Wanted: the fan wheel for a robot cleaner's dust bin, 100,000 a year. It draws filtered air in along its axis and throws it out at the rim, into two scrolls.

It sits directly on a motor with a knurled 2.3 mm shaft that turns at 12,000 rpm, counter-clockwise seen from the inlet. Measure from the motor's face: the shaft ends at 11 mm. Two screw heads, 8 mm off the axis, reach 4.1 mm. The housing wall with the 26 mm inlet stands at 13.7 mm at its nearest. The scrolls' tongues come within 23.1 mm of the axis.

Aim for 500 Pa with the inlet shut. The motor can give 5.6 mN m. Some fine dust gets through the filter, and the wheel must run true enough not to hum.

500 Pa from a small wheel needs rim speed. A diameter of 44 mm leaves 1.1 mm to the tongues and gives 27.6 m/s at 12,000 rpm. Air density times speed squared is then 910 Pa, so the target asks for 0.55 of it. That is plausible for backward-curved blades but has to be measured.

Nine blades, 1.5 mm thick, start about 9.3 mm off the axis, inside the inlet's edge, and trail by 50 degrees. They stand on a 1.4 mm disc and are open in front, so a plain two-part mould releases them.

With its back at 4.6 mm, the wheel clears the screw heads by 0.5 mm. The blades are 7 mm high and end at 13.0 mm, 0.7 mm from the wall.

The hub is 6.4 mm long and ends level with the shaft. Its 2.26 mm bore is pressed on the knurl, without screw or glue. Acetal takes the press fit without cracking, and spinning stresses it only lightly: about 4 MPa at the feet of the blades, which bend outward, against some 60 MPa at yield.

The model, in build123d:

```python
"""Impeller. Backward-curved blades on a disc, whose back is z = 0, 4.6 mm in front of the motor's face; z points to the inlet."""

import math
from build123d import *

THIN = 2
DRAFT = 0.6
LEAN = math.tan(math.radians(DRAFT))
SKIRT = 15
SHAFT_GRIP = 0.04
LARGE_SHAFT = 2.3
LID_Z = 66.6
FAN_FRONT = -96.1
FAN_PLATE = -112.3
IMPELLER_D = 44
INLET_D = 26
BLADES = 9


def toward(point, distance, angle):
    return point[0] + distance * math.cos(math.radians(angle)), point[1] + distance * math.sin(math.radians(angle))


def level(z):
    return Plane.XY.offset(z)


def with_draft(prism, base, amount, angle):
    sides = [face for face in prism.faces() if abs(face.normal_at().Z) < 0.5]
    return prism.draft(sides, Plane((0, 0, base), z_dir=(0, 0, math.copysign(1, amount))), angle) if angle else prism


def drafted(amount, mode=Mode.ADD, angle=DRAFT):
    """Extrudes the last sketch along z; its walls lean in by the draft."""
    prisms = extrude(amount=amount, dir=(0, 0, 1), mode=Mode.PRIVATE)
    box = prisms.bounding_box()
    add([with_draft(prism, box.min.Z if amount > 0 else box.max.Z, amount, angle) for prism in prisms.solids()], mode=mode)


def posts(points, d, z0, z1, mode=Mode.ADD, angle=DRAFT):
    """Round bosses, d across at z0, that narrow toward z1."""
    high, planes = abs(z1 - z0), [Plane((x, y, z0), (1, 0, 0), (0, 0, math.copysign(1, z1 - z0))) for x, y in points]
    tip = d / 2 - high * math.tan(math.radians(angle))
    add([Solid.make_cone(d / 2, tip, high, at) if angle else Solid.make_cylinder(d / 2, high, at) for at in planes], mode=mode)


def holes(points, d, z0, z1):
    posts(points, d, z0, z1, Mode.SUBTRACT, 0)


def lead_ins(points, d, z, way, size=0.4):
    """Chamfers the mouths of holes at z; way is the side on which the material lies."""
    posts(points, d + 2 * size, z, z + way * (size + 0.1), Mode.SUBTRACT, 45)


CENTRE = [(0, 0)]
VOLUTE_DEEP = FAN_FRONT - THIN - (LID_Z - SKIRT - THIN) * LEAN - 0.1 - FAN_PLATE
IMPELLER_Z = 4.6

r = IMPELLER_D / 2
with BuildPart() as impeller:
    posts(CENTRE, IMPELLER_D, 0, 1.4, angle=3)
    with BuildSketch(level(1.4)):
        with PolarLocations(0, BLADES):
            SlotArc(Edge.make_three_point_arc((INLET_D / 2 - 3, 0), toward((0, 0), r - 6, -22), toward((0, 0), r - 1.2, -50)), 1.5)
    drafted(VOLUTE_DEEP - IMPELLER_Z - 2, angle=1.5)
    posts(CENTRE, 7, 1.4, 6.4, angle=8)
    holes(CENTRE, LARGE_SHAFT - SHAFT_GRIP, 0, 7)
    lead_ins(CENTRE, LARGE_SHAFT - SHAFT_GRIP, 0, 1, 0.3)

result = impeller.part
```
